- Job: closes the opening in front of a stereo camera low in a home robot's base, and lets people see where its lenses are.
- Datum: centre of the opening, on the ledge that the window rests on.
- Seat: a pocket of 62.1 × 18.1 mm with fully round ends, 2 mm deep, in a bezel of printed and painted PA12. The opening through the ledge behind it is 58 × 14 mm.
- Camera: three lenses of 9 mm, at -21, 0 and +21 mm along the long axis, 7 mm behind the ledge face.
- The electronics around the lenses should not show.
- Load: wiping with a damp cloth, and light knocks from shoes.
- Indoors, dry, 20 needed a year.

The window has to pass light to the camera, hide what lies round it and survive wiping. I cut it from glossy dark acrylic sheet; the tint must be tried with the camera. A laser cuts the outline and engraves it in one setting, without a tool, which suits 20 a year.

The outline is a slot of 61.6 × 17.6 mm, which leaves 0.5 mm to spare overall in the pocket. It can need all of that: the printed pocket can come out 0.3 mm small, its paint takes about 0.1 mm and the laser can be 0.1 mm out, 0.5 mm in all. At 62 × 18 mm it would have only 0.1 mm to spare, and could be 0.4 mm too large to go in. The window overlaps the ledge by 1.8 mm all round, which is the land for the glue. At 2 mm thick it lies level with the pocket's rim, so no edge catches a cloth.

Two engraved lines mark each lens, one above and one below it. They run along the window, 7.5 mm from its long axis, and are 4 mm long, 0.3 mm wide and 0.3 mm deep. A ring of 11 mm round each lens, with an inner edge of 10.7 mm, would stay outside the 9 mm lens only when seen from straight ahead. The engraved face is 9 mm in front of the lenses, so from a lens's middle that edge would stand only 31° off the axis (5.35 mm over 9 mm). The ring would blur any picture wider than about 61°, and most stereo cameras see wider. The lines' inner edges stand 39° off the axis (7.35 mm over 9 mm), out of any picture up to 78° high.

The model, in CadQuery:

```python
"""Sensor window."""

import cadquery as cq

glass_size = (61.6, 17.6)  # 0.5 less than the pocket, for its print, its paint and the laser
lens_y, mark_y, mark_size = (-21, 0, 21), 7.5, (4, 0.3)


def lens_marks(z):
    """Engraved above and below the three lenses behind a glass, out of their view."""
    return (
        cq.Workplane("XY", origin=(0, 0, z))
        .pushPoints([(y, way * mark_y) for y in lens_y for way in (-1, 1)])
        .rect(*mark_size)
        .extrude(-0.3)
    )


window = cq.Workplane("XY").slot2D(*glass_size).extrude(2).cut(lens_marks(2))

result = window
```
